Two of these beams carry the robot's pedestal under the kiosk's floor. Each runs crosswise between two lengthwise frame rails, 40 mm deep, whose inner faces stand 1017 mm apart. Its top must be flush with theirs, because the pedestal's foot plate lies on it.

Measured from the left inner face, two M8 bolts pass plumb through the beam at 514.5 and 674.5 mm. Each runs in a steel sleeve, 14 mm outside and as long as the beam is deep, which takes the clamping force.

When the arm jolts, one beam gets up to 2000 N, up or down, shared equally by its two bolts. It is a dry place, with a rare spill. We need 300 a year.

This is a beam held at both ends and loaded near its middle, so the section at the first bolt decides. With 1000 N on each bolt the left end carries 831 N, and the moment there is 831 x 514.5 = 427 N m.

I use square tube 40 x 40 x 2 in S235, the same depth as the rails it meets. With a 14 mm hole in its top and bottom walls, about 2,460 mm³ of section modulus is left. That gives some 174 MPa against a yield of 235, before counting what the welded sleeve puts back.

The tube is sawn square to 1017 mm, so it fits between the rails and is welded all round. Both holes go through both walls at 14 mm, the sleeves' own diameter. There are no other features.

The model, in build123d:

```python
"""Pedestal rail: x = 0 is the middle of its length, 508.5 mm from the left frame rail's inner face, and z = 0 is its top."""

import math
from functools import cache
from build123d import *

WIDTH = 1100
SKIN = 1.5
SIDE = WIDTH / 2
TUBE, TUBE_WALL, TUBE_R = 40, 2, 4  # frame tube
POST_X = SIDE - SKIN - TUBE / 2
SPAN = 2 * POST_X - TUBE
ARM_X = 86
CRUSH_D = 14
PEDESTAL_BOLTS = 160
sin = lambda a: math.sin(math.radians(a))
cos = lambda a: math.cos(math.radians(a))
X = Vector(1, 0, 0)
Z = Vector(0, 0, 1)
DOWN = (Align.CENTER, Align.CENTER, Align.MAX)
CUT = Mode.SUBTRACT


def facing(point, normal, across=None):
    """A place whose z points along normal."""
    return Location(Plane(origin=point, x_dir=across, z_dir=normal))


def on_top(points, z, normal=Z):
    return [facing((x, y, z), normal) for x, y in points]


def drill(places, d, depth):
    with Locations(*places):
        Cylinder(d / 2, depth, align=DOWN, mode=CUT)


def wrapped(circles, inset=0):
    """The outline of a band laid anticlockwise round circles (x, y, radius)."""
    circles, lines = [(Vector(x, y), r - inset) for x, y, r in circles], []
    for (a, ra), (b, rb) in zip(circles, circles[1:] + circles[:1]):
        angle = math.degrees(math.atan2((b - a).Y, (b - a).X) - math.acos((ra - rb) / (b - a).length))
        out = Vector(cos(angle), sin(angle))
        lines.append((a + out * ra, b + out * rb))
    arcs = [Edge.make_tangent_arc(q, q - p, following[0]) for (p, q), following in zip(lines, lines[1:] + lines[:1])]
    return Wire([edge for line, arc in zip(lines, arcs) for edge in (Edge.make_line(*line), arc)])


def rounded(width, height, radius, x=0, y=0):
    """A rectangle with round corners, as a face."""
    return Face(wrapped([(x + i * (width / 2 - radius), y + j * (height / 2 - radius), radius) for i, j in ((1, 1), (-1, 1), (-1, -1), (1, -1))]))


def along_x(section, x0, x1, mode=Mode.ADD):
    """Extrudes a section that is drawn in y and z."""
    extrude(Plane.YZ.offset(x0) * section, amount=x1 - x0, dir=X, mode=mode)


def frame_tube(length, size=TUBE):
    """Square tube along x, with its top at z = 0."""
    along_x(rounded(size, size, TUBE_R, 0, -size / 2), -length / 2, length / 2)
    along_x(rounded(size - 2 * TUBE_WALL, size - 2 * TUBE_WALL, TUBE_R - TUBE_WALL, 0, -size / 2), -length / 2, length / 2, CUT)


PEDESTAL_RAIL_HOLES = on_top([(ARM_X + k * PEDESTAL_BOLTS / 2, 0) for k in (-1, 1)], 0)


@cache
def make_pedestal_rail():
    with BuildPart() as rail:
        frame_tube(SPAN)
        drill(PEDESTAL_RAIL_HOLES, CRUSH_D, TUBE)
    return rail.part


result = make_pedestal_rail()
```
